The first gear of a feeder's drive sits on a finished steel pinion. Take the gear's rear face as datum.

The pinion's hub is 10 mm across and reaches from the datum to 4.2 mm in front of it. Six half-round lugs, 0.7 mm in radius, are centred on its edge, from 1.2 to 2.8 mm in front of the datum. Seen from the rear, each lug lies 3.6° counterclockwise from a tooth's centreline.

The motor's steel pinion has 12 teeth, module 0.5, 20°, at 10.5 mm centres. Its teeth reach from 0.4 mm behind the datum to 4.6 mm in front. The ratio is 2.5 to 1, and the gear passes on up to 0.15 N·m. It should run quietly in damp air at up to 50 °C. 300,000 are needed a year.

The ratio asks for 30 teeth, and 16 mm over the tips. Acetal runs quietly on steel and takes up little water; 0.1 mm of backlash covers what swelling remains.

The gear is moulded straight over the pinion, so there is no fit to press and nothing to align. The plastic closes round the six lugs, with 1.2 mm of it on either side, which locks the gear endways. Each lug carries 0.15 N·m / (6 × 5.35 mm) = 4.7 N, or about 4 MPa on its side.

A width of 4 mm stays within the reach of the motor's teeth and of the hub. The teeth take 20 N, which is 20 / (4 × 0.5 × 0.36) = 28 MPa in bending.

Three pin gates, evenly spaced in the rear face, fill the thin rim evenly. They are sunk 0.4 mm, so their stubs end level with the face.

The part in FreeCAD (millimetres):

```python
"""Reduction gear."""

from math import acos, cos, degrees, pi, radians, sin, tan
import FreeCAD as App
import Part
from FreeCAD import Vector


def polar(radius, angle):
    return Vector(radius * cos(radians(angle)), radius * sin(radians(angle)), 0)


MODULE, GEAR_TEETH, BACKLASH = 0.5, 30, 0.1
HUB_D = 10
GATES, GATE_R, GATE_D, GATE_SINK_D = 3, 6, 0.6, 1.5
GEAR_TURN = 62
PINION_TURN = 5.6
FLOOR = 6.4
GEAR_Z, GEAR_W = FLOOR - 0.2, 4
LUGS, LUG_Z, LUG_H = 6, GEAR_Z - 2.8, 1.6


def toothed(module, teeth, backlash):
    """Spur gear outline, 20 degree involute, one tooth on +X."""
    pitch, alpha = module * teeth / 2, radians(20)
    base, root, tip = pitch * cos(alpha), pitch - 1.25 * module, pitch + module
    thickness = module * pi / 2 - backlash

    def flank(radius, side, turn):
        roll = acos(min(1, base / radius))
        half = thickness / (2 * pitch) + tan(alpha) - alpha - tan(roll) + roll
        return polar(radius, turn + side * degrees(half))

    step, middle = 360 / teeth, (root + tip) / 2
    outline = []
    for turn in (k * step for k in range(teeth)):
        outline += [
            Part.Arc(flank(root, -1, turn), flank(middle, -1, turn), flank(tip, -1, turn)),
            Part.Arc(flank(tip, -1, turn), polar(tip, turn), flank(tip, 1, turn)),
            Part.Arc(flank(tip, 1, turn), flank(middle, 1, turn), flank(root, 1, turn)),
            Part.Arc(flank(root, 1, turn), polar(root, turn + step / 2), flank(root, -1, turn + step)),
        ]
    return Part.Wire([arc.toShape() for arc in outline])


def gear_disc(width):
    """A moulded gear without its bore, with three sunk gates in the face at Z = 0."""
    disc = Part.Face(toothed(MODULE, GEAR_TEETH, BACKLASH)).extrude(Vector(0, 0, -width))
    gate = Vector(GATE_R, 0, -0.4)
    sink = Part.makeCone(GATE_SINK_D / 2 - 0.15, GATE_SINK_D / 2, 0.4, gate)
    pip = Part.makeCylinder(GATE_D / 2, 0.4, gate)
    ring = sink.cut(pip)
    return disc.cut([ring.rotated(Vector(), Vector(0, 0, 1), k * 360 / GATES) for k in range(GATES)])


bore = Part.makeCylinder(HUB_D / 2, GEAR_W, Vector(0, 0, -GEAR_W))

# lugs that key the reduction gear
lug = Part.makeCylinder(0.7, LUG_H, Vector(-HUB_D / 2, 0, LUG_Z - GEAR_Z))
lugs = [
    lug.rotated(Vector(), Vector(0, 0, 1), PINION_TURN - GEAR_TURN + k * 360 / LUGS)
    for k in range(LUGS)
]

result = gear_disc(GEAR_W).cut(bore).cut(lugs).removeSplitter()
Part.show(result)
```
